This piece insulates a motor's coils from the walls of its core slots. We need 18,000 a year, twelve per motor.

The core is 180 long, with twelve slots between parallel teeth 14 wide, at 30° pitch. From the core's axis, each slot runs from 55 to a root at 74.5, measured along the tooth, with R1 corners. A wedge, 1.5 thick and 13.8 wide, closes it toward the axis, from 55 to 56.5. At each end, the coil bends over an insulating former that sits on the core's face, and no bare gap may show between liner and former.

The drive's bus is 565 V. Thermistors stop the motor at 145 °C. Wire is wound straight into the slot under tension, and resin fills it afterwards.

The liner takes room from the copper, so it should be thin, yet survive winding. I use a 0.3 laminate of PET film between aramid papers, cut on a steel-rule die and creased hot. Electrically, 0.3 is ample for a 565 V bus; the thickness is there for the wire's pressure at the slot's edges.

It follows both tooth flanks and the root, and is open toward the axis for winding. Its edges begin at 55.5, so the wedge lies between them. That leaves 0.4 to 0.7 on each side, too narrow for the 1.12 wire to slip through, and the resin fills it.

At 186 long, it stands 3 out of each end of the core. There it laps the formers, so the wire never meets the core's sharp end.

The aramid is there for the heat. PET film alone is usually rated for 130 °C. The windings may run up to the 145 °C trip, so plain film would fall 15 °C short. The laminate must be bought as rated for 155 °C, which leaves 10 °C over the trip.

The part in CadQuery (millimetres):

```python
"""Slot liner, of PET film between aramid papers, rated for 155 C."""

import math
import cadquery as cq

SLOTS = 12
SHEET = 0.5
SHEETS = 360
STACK_L = SHEET * SHEETS
TOOTH_W = 14
TOOTH_ROOT = 74.5
SLOT_R = 1
HALF_SLOT = 180 / SLOTS
LINER_T, LINER_FROM, LINER_PROUD = 0.3, 55.5, 3  # liners and wedges stand out of both ends of the stack, and lap the formers
LINER_L = STACK_L + 2 * LINER_PROUD


def polar(r, angle):
    return r * math.cos(math.radians(angle)), r * math.sin(math.radians(angle))


def turned_by(point, angle):
    c, s = polar(1, angle)
    return point[0] * c - point[1] * s, point[0] * s + point[1] * c


def outline(corners):
    """A closed outline through corners (x, y) or (x, y, radius)."""
    points = [c[:2] for c in corners]
    sketch = cq.Sketch().polygon(points + points[:1])
    for x, y, radius in [c for c in corners if len(c) > 2]:
        sketch = sketch.reset().vertices(cq.selectors.NearestToPointSelector((x, y, 0))).fillet(radius)
    return sketch.reset()


def beside_slot(u, v):
    """A point u along the next tooth and v off its middle, seen from the slot."""
    return turned_by((u, -v), HALF_SLOT)


def mirrored(corners):
    """Half an outline that ends on the x axis, and its other half."""
    return corners + [(c[0], -c[1], *c[2:]) for c in reversed(corners[:-1])]


def slot_wall(inset):
    root, flank, radius = TOOTH_ROOT - inset, TOOTH_W / 2 + inset, SLOT_R - inset
    return [(*beside_slot(root, flank), radius), (root / polar(1, HALF_SLOT)[0], 0, radius)]


outer, inner = (mirrored([beside_slot(LINER_FROM, TOOTH_W / 2 + inset), *slot_wall(inset)]) for inset in (0, LINER_T))

result = cq.Workplane("XY").placeSketch(outline(outer + inner[::-1])).extrude(LINER_L)
```
